- On a mower's blade spindle, this part holds the drive pulley at its height above the upper bearing and passes the end bolt's clamping force to the bearing's inner ring.
- Datum: the top of that inner ring. The pulley's hub starts 7 mm above it, and its bore has a keyway 8 mm wide and 3.3 mm deep.
- Shaft: 25 mm.
- The inner ring's shoulder is 33.6 mm in diameter; the seal and the standing outer ring lie beyond.
- A snap ring surrounds the space, and its lugs leave a free circle of 42 mm.
- Clamping force: up to 40 kN. Speed: 3390 rpm.
- Damp and dusty.
- 600 a year.

Everything here depends on two flat, parallel faces 7 mm apart, so the part is a plain ring turned and parted from free-cutting bar, then zinc plated.

The outside is 32 mm. That keeps it on the inner ring's shoulder, clear of the seal, and 5 mm inside the snap ring's lugs. The bore is 25.2 mm, so the ring drops over the shaft by hand even when plated, and runs nearly central.

Edges are broken by only 0.3 mm, because the wall is just 3.4 mm thick and the faces carry the load. Beside the pulley's keyway about 220 mm² remains in contact, which gives 40,000 / 220 = 182 MPa at full clamping force.

The model, in FreeCAD:

```python
"""Pulley spacer."""

import FreeCAD as App
import Part
from FreeCAD import Vector

LEAD_IN = 0.5  # the usual chamfer; this ring takes SPACER_EDGE instead
SPACER_EDGE = 0.3
GROOVE_PITCH = 15
BLADE_BELT_Z = 300
PULLEY_W = 20
PULLEY_L = PULLEY_W + GROOVE_PITCH  # the pulley's hub is one groove pitch longer than its rim is wide
BLADE_Z = 150
BLADE_CRANK = 12
BLADE_BOLT_SHOULDER = 4.5
BAR_T = 8
BAR_Z = BLADE_Z + BLADE_CRANK + BLADE_BOLT_SHOULDER
BLADE_HUB_SPIGOT_L = 4
BLADE_HUB_L = 30
BLADE_HUB_Z = BAR_Z + BAR_T - BLADE_HUB_SPIGOT_L
SPINDLE_BEARING = (25, 52, 15)
COLLAR_L = 8
SPINDLE_SPACER_L = 37
SPINDLE_SPACER_D = 32
SPINDLE_SPACER_BORE = 25.2
COLLAR_Z = BLADE_HUB_Z + BLADE_HUB_L
BEARING_Z = (COLLAR_Z + COLLAR_L, COLLAR_Z + COLLAR_L + SPINDLE_BEARING[2] + SPINDLE_SPACER_L)
CIRCLIP_Z, PULLEY_Z = BEARING_Z[1] + SPINDLE_BEARING[2], BLADE_BELT_Z - PULLEY_L / 2
PULLEY_SPACER_L = PULLEY_Z - CIRCLIP_Z


def outline(corners):
    """A polygon."""
    points = [Vector(u, 0, v) for u, v in corners]
    return Part.Face(Part.makePolygon(points + points[:1]))


def bush_profile(bore, outside, length, edge=LEAD_IN):
    a, b = bore / 2, outside / 2
    return [(a + edge, 0), (b - edge, 0), (b, edge), (b, length - edge), (b - edge, length), (a + edge, length), (a, length - edge), (a, edge)]


profile = bush_profile(SPINDLE_SPACER_BORE, SPINDLE_SPACER_D, PULLEY_SPACER_L, SPACER_EDGE)

result = outline(profile).revolve(Vector(0, 0, 0), Vector(0, 0, 1), 360)
Part.show(result)
```
